Please design the ring that seals and clamps the open end of a DN 100 vacuum port. All depths run back from its sealing face.

- Clamps and collars expect ISO-K 100: 130 mm outside, 12 mm thick, a claw groove in the back from 115 to 125 mm and 2 mm deep, and a rim groove of 1.5 mm radius centred at 5 mm.
- A centring ring enters a recess of 102 +0.2/0 mm, 4.5 mm deep. Its O-ring needs Ra 0.8 µm or finer.
- A 304 stainless tube, 108 mm outside and 102 mm bore, comes in from behind and ends at 6.5 mm. The joint must be gas-tight, with no crevice open to the bore, and leave 100 mm clear.

Gas at 1.5 bar pulls the joint apart with 1.5 kN. Service is high vacuum, with a 150 °C bake. We make 1,500 a year; our lathe can't groove end faces.

The tube is 304, so the ring is too, and the two can be TIG welded from the bore. That puts the closed side of the joint toward the vacuum.

A recess ending at 4.5 mm and a tube ending at 6.5 mm leave a land 2 mm wide. I bore it to 101 mm, 0.5 mm proud of the tube, so that it melts onto the tube's end without filler. The socket behind it is 108.3 mm: the tube slides in, the gap stays open to the air for leak testing, and 3.35 mm of metal remains beside the claw groove, below the broken edges.

Welding should shrink the recess by up to 0.1 mm, so it is turned to 102.15 mm.

The ring is turned from a slice of hollow bar, since forging dies don't pay at 1,500 a year. The claw groove is milled, one pass of a 5 mm cutter. Edges on both faces are broken by 0.3 mm.

CAD program (build123d, mm):

```python
"""Flange. Sealing face on z = 0, the back toward -z."""

from build123d import *

EDGE_BREAK = 0.3
TUBE_D = 108
FLANGE_D = 130
FLANGE_T = 12
RECESS_ALLOWANCE = 0.15  # the weld shrinks the recess by up to 0.1
RECESS_D = 102 + RECESS_ALLOWANCE  # 102 +0.2/0 once welded: takes the lip of an ISO 100 centring ring
RECESS_DEPTH = 4.5
RIM_GROOVE_R = 1.5  # takes the 3 mm split ring of an ISO-F bolt collar
RIM_GROOVE_AT = 5  # behind the sealing face
RIM_GROOVE_BLEND = 0.5
CLAW_OUTER_D = 125  # groove in the back for ISO-K claw clamps
CLAW_INNER_D = 115
CLAW_DEPTH = 2
LAND_WIDTH = 2  # square land between recess and socket: stops the tube, and melts onto its end in place of filler
LAND_D = 101  # drawn as turned, without the ripples of the weld
SOCKET_PLAY = 0.3  # leaves the crevice behind the weld open to the air
SOCKET_D = TUBE_D + SOCKET_PLAY
SOCKET_FLOOR = RECESS_DEPTH + LAND_WIDTH  # behind the sealing face
SOCKET_DEPTH = FLANGE_T - SOCKET_FLOOR

with BuildPart() as flange:
    with BuildSketch():
        Circle(FLANGE_D / 2)
        Circle(LAND_D / 2, mode=Mode.SUBTRACT)
    extrude(amount=-FLANGE_T)

    # Centring recess
    with BuildSketch():
        Circle(RECESS_D / 2)
    extrude(amount=-RECESS_DEPTH, mode=Mode.SUBTRACT)

    # Tube socket
    with BuildSketch(Plane.XY.offset(-FLANGE_T)):
        Circle(SOCKET_D / 2)
    extrude(amount=SOCKET_DEPTH, mode=Mode.SUBTRACT)

    # Claw groove
    with BuildSketch(Plane.XY.offset(-FLANGE_T)):
        Circle(CLAW_OUTER_D / 2)
        Circle(CLAW_INNER_D / 2, mode=Mode.SUBTRACT)
    extrude(amount=CLAW_DEPTH, mode=Mode.SUBTRACT)

    # Broken edges on the sealing face and the back
    back, *_, front = flange.edges().group_by(Axis.Z)
    chamfer(back + front, EDGE_BREAK)

    # Rim groove, blended into the rim
    with Locations((0, 0, -RIM_GROOVE_AT)):
        Torus(FLANGE_D / 2, RIM_GROOVE_R, mode=Mode.SUBTRACT)
    fillet(flange.edges(Select.NEW).group_by(SortBy.RADIUS)[-1], RIM_GROOVE_BLEND)

result = flange.part
```
